A walking robot's spine needs two straight connecting pieces a year, each joining a hinge leaf to the plate that carries an end axle. With the hinge pin as datum and y towards that axle, which lies at y = 119, the leaf is 25 mm wide, rests on the piece with its underside 3 mm below the pin, and has 2.4 mm holes at x = ±5, y = 17 and 32; the plate lies beneath from y = 74 on, with 2.4 mm holes at x = ±5, y = 85 and 97, and its motors leave room up to y = 107. The joint swings 32.6 degrees downwards past a fixed bracket whose face stands at y = 6.5 and reaches 13.3 mm below the pin, and a knock from the axle can bring 12 N m to the pin, in dry surroundings.

This is a bar in bending. A knock of 12 N m at the pin has fallen to 8.8 N m at the leaf's outer screws, where two 2.4 mm holes leave 20.2 mm of a 25 mm width. At 4 mm thick that gives 163 MPa, against about 275 MPa yield for 6061-T6. A 3 mm bar would see 290 MPa and bend.

The near end is set by the swing. Starting at y = 13, the lower corner passes the bracket's face with 0.7 mm to spare when the joint is fully down; a start at 12 would strike it. The far end at y = 103 covers the last screws by 6 mm and stays clear of the motors.

With a plain rectangular section, flat bar needs only sawing to 90 mm, eight holes drilled in a jig, and deburring.

CAD program (FreeCAD, mm):

```python
"""Spine link. y runs from the hinge pin; z = 0 is the link's underside, 7 mm below the pin."""

import FreeCAD as App
import Part
from FreeCAD import Vector

WHEELBASE = 170
LINK_L, LINK_W, LINK_T = 90, 25, 4
LINK_START = 13  # from the hinge pin
LINK_GAUGE = 10  # across each pair of screws
PLATE_ROWS = (34, 22, 10, -2)  # from the end axle; the last two rows are spare
LEAF_ROWS = (17, 32)  # from the hinge pin
HINGE_Y = 51  # from the middle axle
ARM = WHEELBASE - HINGE_Y
METAL_HOLE = 2.4


def pairs(rows, gauge):
    """Two holes side by side in each row."""
    return [(side * gauge / 2, y) for y in rows for side in (-1, 1)]


LEAF_HOLES = pairs(LEAF_ROWS, LINK_GAUGE)
LINK_PLATE_HOLES = pairs([ARM - y for y in PLATE_ROWS[:2]], LINK_GAUGE)

link = Part.makeBox(LINK_W, LINK_L, LINK_T, Vector(-LINK_W / 2, LINK_START, 0))
holes = [
    Part.makeCylinder(METAL_HOLE / 2, LINK_T + 2, Vector(x, y, -1))
    for x, y in LEAF_HOLES + LINK_PLATE_HOLES
]
link = link.cut(holes)

result = link
Part.show(result)
```
